A drone's video antenna stands beside the body, leaning up and away from it. The holder joins it to one of the frame's posts.

Datum: the post's axis at the deck; x outward, y to the rear, z up, mm.
- Post: 4.5 diameter, 26 high. The holder goes on from above; a top plate then closes at z = 26 and reaches to about x = 4.5.
- Antenna: soft stem of 4.4 diameter, 10 to be held, leaving the holder at (15, 3.3, 22.4), leaning 22.5° back and 20° out.
- Its lead leaves the stem's lower end, with a plug 2.3 across and 2.2 high to be passed through.
- A USB plug needs the room ahead of y = -4.9, between z = 4 and 10.5.
- The antenna weighs 4 g, centred about 34 out, at up to 37 m/s².
- 150 a year.

The load is slight: 0.004 × 37 × 34 = 5 N mm. The double lean and the tight room decide the shape, which suits PA12 sintered from powder without supports.

One body joins an upright sleeve to a leaning socket. The sleeve covers the post from z = 6.4 to the top plate, with a wall of about 2 mm. It is drilled to 4.45 mm so that it grips the post. A countersink below leads it on. The front face stays within about 4.6 mm of the post's axis, behind the USB plug.

The top drops in a saddle at the top plate's edge, and the socket rises from it. Its seat is 4.4 mm across and 10 mm deep. Two ring barbs, 0.3 mm high, bite into the soft stem, so no screw is needed.

Below the seat a 3.5 mm hole leads out underneath. The plug's section is 3.2 mm across its corners, so it passes.

The model, in CadQuery:

```python
"""Left antenna holder, drawn where it sits on the craft: the post's axis meets the deck's top at (21.3, -25.3, 66)."""

import math
import cadquery as cq

PLATE = 2
LOWER_ARM, UPPER_ARM = 2, 4  # the frame's arms under the deck, 6 thick in all
CAGE_POST, BAY_POST = 48, 26
FLOOR_Z = 6
LOWER_Z = FLOOR_Z + PLATE + CAGE_POST
ARM_Z = LOWER_Z + PLATE
SPLIT_Z = ARM_Z + LOWER_ARM
DECK_Z = SPLIT_Z + UPPER_ARM
BAY_Z = DECK_Z + PLATE
TOP_Z = BAY_Z + BAY_POST
POST_D = 4.5
SLEEVE_BORE = 4.45
MID_POST = (21.3, 25.3)
ANTENNA_AT, ANTENNA_BACK, ANTENNA_OUT = (36.3, -22, 88.4), 22.5, 20  # where the stem leaves its holder, and how it leans
STEM_D = 4.4
STEM_IN = 10
HOLDER_R, SOCKET_R, SOCKET_L, COAX_HOLE = 4.2, 5, 8, 3.5
BARB, BARB_RAMP, BARB_LAND = 0.3, 1, 0.4  # rings that bite into the antennas' soft sheaths
HOLDER_LEVELS = [(72.4, 0.9, -23.7), (72.8, 0.35, -23.7), (73.8, 0, -23.7), (81, 0, -24.2), (TOP_Z + 1, 0, -20.4)]


def outline(plane, corners):
    """A closed wire of straights and arcs, from counterclockwise corners (x, y, radius)."""
    arcs = []
    for before, (x, y, r), after in zip(corners[-1:] + corners, corners, corners[1:] + corners[:1]):
        corner = cq.Vector(x, y)
        back, on = (cq.Vector(*before[:2]) - corner).normalized(), (cq.Vector(*after[:2]) - corner).normalized()
        reach = r / math.tan(math.acos(back.dot(on)) / 2)
        arcs.append((corner + back * reach, corner + on * reach))
    wire = cq.Workplane(plane).moveTo(arcs[-1][1].x, arcs[-1][1].y)
    for start, end in arcs:
        wire = wire.lineTo(start.x, start.y).tangentArcPoint((end.x, end.y), relative=False)
    return wire.close().val()


def leaning(at, back, out):
    """A place whose z leans back (toward +y) and out (toward +x)."""
    return cq.Location(at) * cq.Location((0, 0, 0), (0, 1, 0), out) * cq.Location((0, 0, 0), (1, 0, 0), -back)


ANTENNA = leaning(ANTENNA_AT, ANTENNA_BACK, ANTENNA_OUT)


def barbed_seat(d, depth, barbs):
    """The hollow of a seat, from its mouth down: a lead-in, and a ring barb at each of the given depths."""
    r = d / 2
    rings = [corner for at in barbs for corner in ((r, BARB_RAMP - at), (r - BARB, -at), (r - BARB, -at - BARB_LAND), (r, -at - BARB_LAND))]
    return turned((0, 3), (r + 0.3, 3), (r + 0.3, 0), (r, -0.3), *rings, (r, -depth), (0, -depth))


def turned(*profile):
    """A round piece from its half section (radius, z)."""
    return cq.Workplane("XZ").polyline(profile).close().revolve(360, (0, 0, 0), (0, 1, 0))


x, y = MID_POST[0], -MID_POST[1]
mouth, plans, seat = cq.Plane(ANTENNA), [], barbed_seat(STEM_D, STEM_IN, (3.5, 7.5))
for z, less, socket_y in HOLDER_LEVELS:
    centre = mouth.origin + mouth.zDir * ((z - mouth.origin.z) / mouth.zDir.z)
    reach, near, far = cq.Vector(centre.x - x, socket_y - y), HOLDER_R - less, SOCKET_R + 0.6 - less
    level = cq.Plane((x, y, z), reach.normalized(), (0, 0, 1))
    plans.append(outline(level, [(-near, -near, near - 0.5), (reach.Length + far, -far - 0.3, far - 0.4), (reach.Length + far, far + 0.3, far - 0.4), (-near, near, near - 0.5)]))

# the saddle between sleeve and socket
saddle = (
    cq.Workplane("XZ")
    .polyline([
        (x - 8, TOP_Z), (x + 3.8, TOP_Z), (x + 6, TOP_Z - 3.8), (x + 12, TOP_Z - 5), (x + 24, TOP_Z - 8.6),
        (x + 24, TOP_Z + 2), (x - 8, TOP_Z + 2),
    ])
    .close()
    .extrude(40)
    .edges("|Y")
    .filter(lambda e: x < e.Center().x < x + 13)
    .fillet(2.8)
)

socket = cq.Workplane(mouth).circle(SOCKET_R - 0.3).extrude(-SOCKET_L).edges("%CIRCLE").fillet(1.6)

# the coaxial lead and its plug pass here
coax = (
    cq.Workplane(cq.Plane(leaning(mouth.origin - mouth.zDir * STEM_IN, 0, ANTENNA_OUT)))
    .workplane(offset=1)
    .circle(COAX_HOLE / 2)
    .extrude(-15)
)

holder = (
    cq.Workplane(obj=cq.Solid.makeLoft(plans, True))
    .cut(saddle)
    .edges()
    .filter(lambda e: e.Center().z > HOLDER_LEVELS[3][0] + 0.1)
    .filter(lambda e: e.geomType() != "LINE" or abs(e.tangentAt(0.5).y) < 0.999)
    .fillet(1.2)
    .union(socket)
    .cut(cq.Workplane(obj=seat.val().moved(ANTENNA)))
    .cut(coax)
    .faces("<Z")
    .workplane(origin=(x, y, HOLDER_LEVELS[0][0]))
    .cskHole(SLEEVE_BORE, POST_D + 0.8, 90, 30)
)

result = holder
```
